- Holds the video antenna's jack and the battery socket at the tail of a quadcopter, so that knocks and pulls reach the frame.
- Stands across the craft between floor and roof, 18 mm apart and each 1.5 mm thick. Both have a slot 14.8 x 2.7 mm with 0.6 mm corners, on the centre line.
- Datum: floor's top face and centre line.
- Jack: 1/4-36 thread, 7 mm to one side, 5.1 mm up. Its standard hole is 6.5 mm with a flat, 6.0 mm across. The jack is soldered to the video transmitter with this flat toward the floor. Its nut is 7.9 mm across flats.
- Battery socket: body 10.2 x 5.2 mm, centred 13.1 mm up; M2 screws 7.6 mm to each side. It is plugged by hand.
- Keep within 15 mm of the centre line; propellers turn beyond.
- Knocks: 10 N sideways at the jack's end, 16.5 mm behind. At the antenna's tip, 83 mm above the jack and 35.5 mm behind this part, the same force may come.
- One per craft, 1,000 yearly.

The worst case is a knock at the antenna's tip. It tries to roll the plate in its own plane: 10 N x 89 mm over the 19.5 mm between floor and roof puts 46 N on the upper tab. Averaged over the tab's end, 2.5 x 1.5 mm, that is 12 MPa, which phenolic laminate carries. It also twists the plate: 10 N x 35.5 mm, or 25 N across a tab.

The plate is 25 mm wide and 18 mm high, with a 14 mm tab at top and bottom. The lower tab is glued and the roof traps the upper one.

Routing cuts the outline and both seats together. The jack's hole keeps its flat, so tightening the antenna can't turn the jack and strain its solder. The socket's cut-out is 0.3 mm over the body.

Only 1.25 mm is left between that cut-out and the screw holes, and 1.75 mm under the jack's flat, above the tab's relief: the first places to look after a crash.

CAD program (build123d, mm):

```python
"""Bulkhead. Drawn flat, as seen from the nose: y runs upward from the floor."""

from build123d import *

SIDES = (1, -1)
PLATE_T, ARM_T = 1.5, 2.5
BAY_H = 18
LOW_HEAD_H = 0.9
BELLY_Z, BELLY_T = LOW_HEAD_H, 2  # heights ending in _Z are from the ground; screw heads hold the frame 0.9 mm off it
ARM_Z = BELLY_Z + BELLY_T
FLOOR_Z = ARM_Z + ARM_T
DECK_Z = FLOOR_Z + PLATE_T
M2_HOLE = 2.2
TAB_L = 5
RELIEF_R = 0.6  # the router's reliefs beside the tabs
BULKHEAD_W = 25
BULKHEAD_T = ARM_T
BULKHEAD_TAB = 14
ANTENNA_X, ANTENNA_Z = 7, 12
SMA_HOLE = 6.5
SMA_FLAT = 0.5
XT30_Z = 20
XT30 = (10.2, 12, 5.2)
XT30_SCREW_X = 7.6
XT30_PLAY = 0.3


def holes(points, d):
    with BuildSketch() as sketch:
        with Locations(*points):
            Circle(d / 2)
    return sketch.sketch


def tabs(ys, edge, way, length=TAB_L):
    """Tabs on an edge of an upright plate, and the router's reliefs at their roots."""
    with BuildSketch() as tab:
        with Locations(*[(y, edge + way * PLATE_T / 2) for y in ys]):
            Rectangle(length, PLATE_T)
    return tab.sketch, holes([(y + s * (length / 2 + RELIEF_R), edge) for y in ys for s in SIDES], 2 * RELIEF_R)


with BuildSketch() as d_hole:
    Circle(SMA_HOLE / 2)
    split(bisect_by=Plane.ZX.offset(SMA_FLAT - SMA_HOLE / 2))
    fillet([v for v in d_hole.vertices() if v.Y < -1], RELIEF_R)
with BuildPart() as bulkhead:
    with BuildSketch():
        Rectangle(BULKHEAD_W, BAY_H, align=(Align.CENTER, Align.MIN))
        for tab, reliefs in (tabs([0], 0, -1, BULKHEAD_TAB), tabs([0], BAY_H, 1, BULKHEAD_TAB)):
            add(tab)
            add(reliefs, mode=Mode.SUBTRACT)
        with Locations((ANTENNA_X, ANTENNA_Z - DECK_Z)):
            add(d_hole.sketch, mode=Mode.SUBTRACT)
        with Locations((0, XT30_Z - DECK_Z)):
            RectangleRounded(XT30[0] + XT30_PLAY, XT30[2] + XT30_PLAY, RELIEF_R, mode=Mode.SUBTRACT)
        add(holes([(s * XT30_SCREW_X, XT30_Z - DECK_Z) for s in SIDES], M2_HOLE), mode=Mode.SUBTRACT)
    extrude(amount=BULKHEAD_T)

result = bulkhead.part
```
